We need 400 doors a year for the instrument compartment of an indoor switchgear panel. No 1 mm wire may get in.

x runs right from the panel's centre, z up from the floor. Free space: x ±395, z 1,575 to 2,208. The door must cover the compartment's opening, x ±335, z 1,592.5 to 2,180, whose rim is flush with the posts.

- Hinge pins: x −390, z 1,700 and 2,105, 43 mm before the posts. The moving leaf seats 8 mm behind the pin, on M6 screws 20 mm inboard and 23 mm above and below. The fixed leaf is 24 mm high.
- Quarter-turn fasteners, 19.6 mm thick: x 360, same heights.

Cutouts, each with a 50 × 14 label below:

| Device | Size | x | z |
|---|---|---|---|
| Relay | 96 × 166 | −176 | 2,032 |
| Meters | 68 × 68 | 0, 104, 208 | 2,082 |
| Links | 14 × 40 | 0, 70, 140, 210 | 1,970 |
| Controller | 92 × 45 | −218 | 1,845 |
| Lamps | Ø22.5 | −108, −38, 32, 102, 172 | 1,845 |
| Indicator | 104 × 68 | −222 | 1,726 |
| Sensor | 34 × 46 | −100 | 1,726 |
| Switches | 36 × 36 | 0, 100, 200 | 1,726 |

A wiring angle is welded on behind.

Nineteen devices leave little plain sheet, so the door is a pan: 780 × 625 mm, with edges folded back 35 mm to the posts. At 400 a year a press die of this size wouldn't pay. Small punches cut steel DC01, which is then folded. Powder coating follows once the wiring angle is welded on, so that the welds are covered too.

The sheet is 2.5 mm thick. Collars drawn 1.5 mm out of it give the M6 hinge screws four turns of thread instead of two and a half.

The side edges turn inward again, by 26 mm at the hinges but only 18 mm at the fasteners. There the return ends at x 372, just outside the 20.5 mm holes; one of 26 mm would partly cover them. Notches 26 mm high let the fixed hinge leaves through.

Label fields are pressed 1.2 mm forward.

The corner notches leave gaps of √(3² + 3²) = 4.2 mm, the hinge notches 1 mm. They must be closed to keep a 1 mm wire out; the model still has them open.

The opening begins at z 1,592.5, and a door that ended at z 1,603 would leave a slot of 10.5 mm under it. So the bottom edge is at z 1,580, where it overlaps the rim by 12.5 mm and keeps 5 mm from the end of the free space.

The model, in CadQuery:

```python
"""Incomer door."""

import cadquery as cq

FRAME_T = 2.5
COLLAR = 1.5
LEGEND = (50, 14, 1.2)
DOOR_HALF, DOOR_Y = 390, -35
DOOR_LIPS = (26, 18)  # returns on the hinge side and on the lock side
DOORS = {"instrument": (1580, 2205, (1700, 2105))}  # the bottom edge overlaps the opening's rim by 12.5
HINGE_X = -390
HINGE_NOTCH = (48, 26)
HINGE_SCREWS = {"door": [(20, -23), (20, 23)]}  # from the hinge's axis
LOCK_X = 360
RELAY_AT, CONTROLLER_AT = (-176, 2032), (-218, 1845)
METER_Z, LINK_Z, LAMP_Z, SWITCH_Z = 2082, 1970, 1845, 1726
FEEDER_FACE = {"meters": (0, 104, 208), "links": (0, 70, 140, 210), "lamps": (-108, -38, 32, 102, 172), "switches": (0, 100, 200), "indicator": -222, "sensor": -100}
LEGEND_DROP = {"relay": 103, "meter": 56, "link": 42, "lamp": 38, "controller": 38, "switch": 53, "indicator": 53, "sensor": 53}
CUTOUT = {"relay": (96, 166), "meter": (68, 68), "link": (14, 40), "indicator": (104, 68), "sensor": (34, 46), "switch": (36, 36),
          "controller": (92, 45)}


def block(x, y, z, edges, radius):
    """A block between two limits on each axis, with the selected edges rounded."""
    return (
        cq.Workplane("XY")
        .box(x[1] - x[0], y[1] - y[0], z[1] - z[0], centered=False)
        .translate((x[0], y[0], z[0]))
        .edges(edges)
        .fillet(radius)
    )


def emboss(length, width, height, radius):
    foot = cq.Sketch().rect(length + 2 * height, width + 2 * height).vertices().fillet(radius + height)
    return cq.Workplane("XY").placeSketch(foot).extrude(height, taper=45).val()


def door_pan(name):
    bottom, top, heights = DOORS[name]
    edge = 2 * FRAME_T + 0.5
    inner_half, inner_y = DOOR_HALF - FRAME_T, DOOR_Y + FRAME_T

    # front with the two sides and their lips
    z = (bottom + edge, top - edge)
    sides = block((-DOOR_HALF, DOOR_HALF), (DOOR_Y, 0), z, "|Z", 2 * FRAME_T).cut(
        block((-inner_half, inner_half), (inner_y, -FRAME_T), z, "|Z", FRAME_T)
    )
    opening = (
        cq.Workplane("XY")
        .box(2 * DOOR_HALF - sum(DOOR_LIPS), FRAME_T, z[1] - z[0], centered=False)
        .translate((DOOR_LIPS[0] - DOOR_HALF, -FRAME_T, z[0]))
    )

    # front with the top and bottom flanges
    x = (edge - DOOR_HALF, DOOR_HALF - edge)
    flanges = block(x, (DOOR_Y, 0), (bottom, top), "|X and <Y", 2 * FRAME_T).cut(
        block(x, (inner_y, 0), (bottom + FRAME_T, top - FRAME_T), "|X and <Y", FRAME_T)
    )

    hinges = [(HINGE_X, z) for z in heights]
    screws = [(HINGE_X + u, z + v) for z in heights for u, v in HINGE_SCREWS["door"]]
    return (
        sides.cut(opening)
        .union(flanges)
        .copyWorkplane(cq.Workplane("XZ"))
        .pushPoints(hinges)
        .rect(*HINGE_NOTCH)
        .cutBlind(-DOOR_Y)
        .pushPoints(hinges)
        .rect(2 * DOOR_LIPS[0], HINGE_NOTCH[1])
        .cutBlind(FRAME_T)
        # collars drawn out of the sheet lengthen the threads
        .copyWorkplane(cq.Workplane("XZ", origin=(0, inner_y + COLLAR, 0)))
        .pushPoints(screws)
        .circle((6 + FRAME_T) / 2)
        .extrude(COLLAR)
        .pushPoints(screws)
        .circle(6 / 2)
        .cutBlind(COLLAR + FRAME_T)
        .copyWorkplane(cq.Workplane("XZ"))
        .pushPoints([(LOCK_X, z) for z in heights])
        .circle(20.5 / 2)
        .cutBlind(-DOOR_Y)
    )


face = FEEDER_FACE
extras = {"relay": [RELAY_AT], "controller": [CONTROLLER_AT]}

door = door_pan("instrument")
lamps = [(x, LAMP_Z) for x in face["lamps"]]
door = door.pushPoints(lamps).circle(22.5 / 2).cutBlind(-DOOR_Y)  # 22 mm hole
cutouts = {"meter": [(x, METER_Z) for x in face["meters"]],  # cutout 68
           "link": [(x, LINK_Z) for x in face["links"]], "switch": [(x, SWITCH_Z) for x in face["switches"]],
           "indicator": [(face["indicator"], SWITCH_Z)], "sensor": [(face["sensor"], SWITCH_Z)], **extras}
for device, points in cutouts.items():
    door = door.pushPoints(points).rect(*CUTOUT[device]).cutBlind(-DOOR_Y)

# The hollow behind each legend is the same shape, one thickness lower
devices = {**cutouts, "lamp": lamps}
legend = emboss(*LEGEND, 1)
legends = (
    cq.Workplane("XZ", origin=(0, DOOR_Y, 0))
    .pushPoints([(x, z - LEGEND_DROP[device]) for device, points in devices.items() for x, z in points])
    .eachpoint(lambda loc: legend.moved(loc), True)
)
door = door.union(legends).cut(legends.translate((0, FRAME_T, 0)))

result = door
```
